- Top member of an air shower's door frame, with the magnetic lock and the closer's arm on its underside.
- Datum: middle of the doorway (plus toward the hinges), front of frame, underside of roof header.
- It spans 854 mm and meets a matching upright at 45° at each end.
- The doorway's top is 32 mm down. The leaf is 50 mm thick, flush in front, with a 4 mm seal gap behind.
- M5 screws come through the header at ±150, 12 mm deep.
- Underside, 74 mm deep: lock screws M4 at -352 and -202, leads at -270, closer screws M5 at 92.5 and 142.5. Tapped plates 24 mm wide take them.
- A 10 mm door switch snaps in at -330, 25 mm deep.
- Loads: lock 400 x 715 / 670 = 427 N outward; closer 840 N (estimate).
- The chamber-side seam, 90 mm deep, is sealed.
- Wiped with alcohol; 400 a year.

This member has to stop the door, hold the lock and closer, and hide the lock's leads. I fold it from 1.21 mm brushed 304, which bears alcohol, as a hollow profile, open at the top for tapped plates and cables.

The face is 32 mm high and the rebate 54 mm deep, for the leaf and its squeezed seal. The stop hangs 18 mm lower. Its underside, from 54 to 90 mm deep, keeps about 28 mm flat inside between the bends, so the 24 mm plates lie flat. They take the threads, so the sheet needs only clearance holes of 4.5 and 5.5 mm there. Two 10 mm holes take the lock's leads and the door switch.

The chamber-side fold ends 0.5 mm below the header, a seam that sealant can close. A 22 mm lip in front has two 6.4 mm holes for self-clinching nuts.

Both ends are laser-cut to their mitres, to be welded to the uprights.

The model, in CadQuery:

```python
"""Entry head, from the brief's datum: x points up, y toward the hinges, z from the front of the frame into the chamber."""

from math import cos, radians, sin
import cadquery as cq

SHEET = 1.21
FRAME_T = SHEET
LONG_R = 2.5  # inner radius of the pieces that are folded on the long brake
CLEAR = {3: 3.4, 4: 4.5, 5: 5.5, 6: 6.6, 8: 9}  # ISO 273 clearance holes
CLINCH = {4: (5.4, 7.9, 2), 5: (6.4, 8.7, 2), 6: (8.7, 11, 4)}  # self-clinching nuts: hole, body, height
WIDTH, DEPTH = 1290, 1000
COLUMN_W = 218
FRAME_FACE = 32
FRAME_D = 90
X_OUT, Y_END = WIDTH / 2, DEPTH / 2
X_BOX = X_OUT - COLUMN_W
X_JAMB = X_BOX - FRAME_FACE
DOOR_GAP = 5
LEAF_T = 50
Y_LEAF = -Y_END + LEAF_T
SEAL_GAP = 4
STOP_W, FRAME_LIP, FRAME_SCREW_IN = 18, 22, 12
HEAD_SCREW_XS = (-150, 150)
HINGE_X = X_JAMB - DOOR_GAP / 2
SHOE_X = HINGE_X - 275
SHOE_HOLES = 50
LOCK = (170, 22, 41)
LOCK_X = -277
LOCK_HOLES = 150
ARMATURE = (130, 33, 11)
ARMATURE_FLOAT = 2
Y_SOFFIT = Y_LEAF + ARMATURE_FLOAT + ARMATURE[2] + LOCK[1] / 2
REED_X = -330
REED_D = 10
DOOR_CABLE_X = -270
LOCK_NIPPLE = (9, 10)

BACK = 0.5  # the return ends this short of the lip
REBATE, STOP = LEAF_T + SEAL_GAP, -FRAME_FACE - STOP_W
OUTER_R = LONG_R + FRAME_T

# Bends from the return to the lip: centre x and z, radii of the show side and the back, first angle, turn
BENDS = [
    (STOP + OUTER_R, FRAME_D - OUTER_R, (OUTER_R, LONG_R), 90, 90),
    (STOP + OUTER_R, REBATE + OUTER_R, (OUTER_R, LONG_R), 180, 90),
    (-FRAME_FACE - LONG_R, REBATE - LONG_R, (LONG_R, OUTER_R), 90, -90),
    (-FRAME_FACE + OUTER_R, OUTER_R, (OUTER_R, LONG_R), 180, 90),
    (-OUTER_R, OUTER_R, (OUTER_R, LONG_R), 270, 90),
]
RETURN_END = ((-BACK, FRAME_D), (-BACK, FRAME_D - FRAME_T))
LIP_END = ((0, FRAME_LIP), (-FRAME_T, FRAME_LIP))


def on_bend(bend, side, share):
    """The point (x, z) at a share of the bend, on the show side (0) or the back (1)."""
    x, z, radii, first, turn = bend
    angle = radians(first + turn * share)
    return x + radii[side] * cos(angle), z + radii[side] * sin(angle)


def frame_section():
    """Fixing lip at x = 0, face, rebate, stop, and a return that ends short of the lip."""
    section = cq.Workplane("XZ").moveTo(*RETURN_END[0])
    for bend in BENDS:
        section = section.lineTo(*on_bend(bend, 0, 0)).threePointArc(on_bend(bend, 0, 0.5), on_bend(bend, 0, 1))
    section = section.lineTo(*LIP_END[0]).lineTo(*LIP_END[1])
    for bend in reversed(BENDS):
        section = section.lineTo(*on_bend(bend, 1, 1)).threePointArc(on_bend(bend, 1, 0.5), on_bend(bend, 1, 0))
    return section.lineTo(*RETURN_END[1]).close()


def mitre(way):
    """The waste beyond one end, which is mitred in the flat, so its edges stand square to the sheet."""
    stations = [RETURN_END]
    stations += [(on_bend(bend, 0, k / 3), on_bend(bend, 1, k / 3)) for bend in BENDS for k in range(4)]
    stations.append(LIP_END)
    cuts = []
    for (x, z), (x_far, z_far) in stations:
        reach = X_BOX + min(x, x_far)
        corners = [
            cq.Vector(x + (x_far - x) * u, way * (reach + v), z + (z_far - z) * u)
            for u, v in ((-0.5, 0), (1.5, 0), (1.5, FRAME_D), (-0.5, FRAME_D))
        ]
        cuts.append(cq.Wire.makePolygon(corners, close=True))
    return cq.Workplane(obj=cq.Solid.makeLoft(cuts, True))


def holes(d, x, places, reach=8):
    """Cutters along x through the sheet at x; places are (y, z)."""
    return cq.Workplane("YZ", origin=(x, 0, 0)).pushPoints(places).circle(d / 2).extrude(reach, both=True)


z_soffit = Y_SOFFIT + Y_END

head = frame_section().extrude(X_BOX, both=True)
for way in (-1, 1):
    head = head.cut(mitre(way))

head = (
    head
    .cut(holes(CLINCH[5][0], 0, [(y, FRAME_SCREW_IN) for y in HEAD_SCREW_XS]))
    .cut(holes(CLEAR[5], STOP, [(SHOE_X + s * SHOE_HOLES / 2, z_soffit) for s in (-1, 1)]))
    .cut(holes(CLEAR[4], STOP, [(LOCK_X + s * LOCK_HOLES / 2, z_soffit) for s in (-1, 1)]))
    .cut(holes(REED_D, -FRAME_FACE, [(REED_X, LEAF_T / 2)]))
    .cut(holes(LOCK_NIPPLE[0] + 1, STOP, [(DOOR_CABLE_X, z_soffit)]))  # for the lock's leads
)

result = head
```
